Each armrest of a powered chair swings back on a pivot at the side of the seat. Design that pivot.

Take the outer face of the seat's side plate as zero.
- Side plate: 4 mm steel with a 14.2 mm hole, part of a welded frame that is painted later.
- Armrest: a 5 mm steel cheek with a 14 mm reamed hole, its inner face 1 mm out.
- Two nested disc springs, 14.2 x 28 x 0.8 mm, press on the cheek as a friction brake. They must be squeezed to 1.9 mm in all, whatever the fitter's torque.
- Over them go a 10.5 x 25 x 4 mm washer and an M10 lock nut, 11.4 mm high.
- Load: 450 N down on the armrest, 70 mm out.
- 3,000 a year, two to a chair.

The brake must not depend on how hard the nut is pulled up. So the 13.92 mm journal ends in a shoulder 7.9 mm from the side plate, and the nut clamps the washer on that. The cheek ends at 6 mm, which leaves exactly 1.9 mm for the springs.

A collar 30 mm across and 1 mm thick carries the cheek's inner face. Its width also resists the armrest's tilt: 450 × 0.07 = 31.5 N m at 15 mm radius pulls the stud with 2.1 kN. At the thread relief, 7.9 mm in diameter, that is about 43 MPa on top of the nut's own pull. The springs don't mind the nut's torque, but the stud does: S355 bar of this size yields at 345 MPa, here 17 kN of plain pull. About half the nut's torque also twists the stud, though, so it yields at about 25 N m on the nut. So the nut is pulled up with 20 N m, not with the 50 N m or so of an 8.8 bolt. That gives some 10 kN or 204 MPa, and 247 MPa with the tilt. The twist adds 103 MPa of shear, which makes √(247² + 3 × 103²) = 305 MPa in all, still under 345 MPa.

All of this is round, so the stud is turned from S355 bar, which welds well. A 2 mm spigot centres it in the side plate and stops short, so that a plug weld can fill the hole from inside. Journal, collar face, shoulder and thread are masked from paint.

CAD program (FreeCAD, mm):

```python
"""Pivot stud."""

import FreeCAD as App
import Part
from FreeCAD import Vector

STUD_D, STUD_COLLAR_D, STUD_COLLAR, STUD_JOURNAL, STUD_THREAD, STUD_M = 14, 30, 1, 6.9, 17, 10


def turned(*profile):
    """The solid that the profile (radius, z) sweeps about z."""
    points = [Vector(r, 0, z) for r, z in profile]
    face = Part.Face(Part.makePolygon(points + points[:1]))
    return face.revolve(Vector(0, 0, 0), Vector(0, 0, 1), 360)


STUD_SHOULDER = STUD_COLLAR + STUD_JOURNAL
STUD_END, STUD_RELIEF, STUD_ROOT = STUD_SHOULDER + STUD_THREAD, 2.5, 3.95
STUD_SPIGOT = 2  # it stops short in the side plate, and a plug weld fills the hole from inside
STUD_JOURNAL_PROFILE = [(STUD_COLLAR_D / 2, STUD_COLLAR), (STUD_D / 2 - 0.04, STUD_COLLAR), (STUD_D / 2 - 0.04, STUD_SHOULDER)]
STUD_TIP = [(STUD_M / 2, STUD_END - 1), (STUD_M / 2 - 1, STUD_END)]

relief = [(STUD_ROOT, STUD_SHOULDER), (STUD_ROOT, STUD_SHOULDER + STUD_RELIEF), (STUD_M / 2, STUD_SHOULDER + STUD_RELIEF)]

result = turned((0, -STUD_SPIGOT), (STUD_D / 2, -STUD_SPIGOT), (STUD_D / 2, 0), (STUD_COLLAR_D / 2, 0), *STUD_JOURNAL_PROFILE, *relief, *STUD_TIP, (0, STUD_END))
Part.show(result)
```
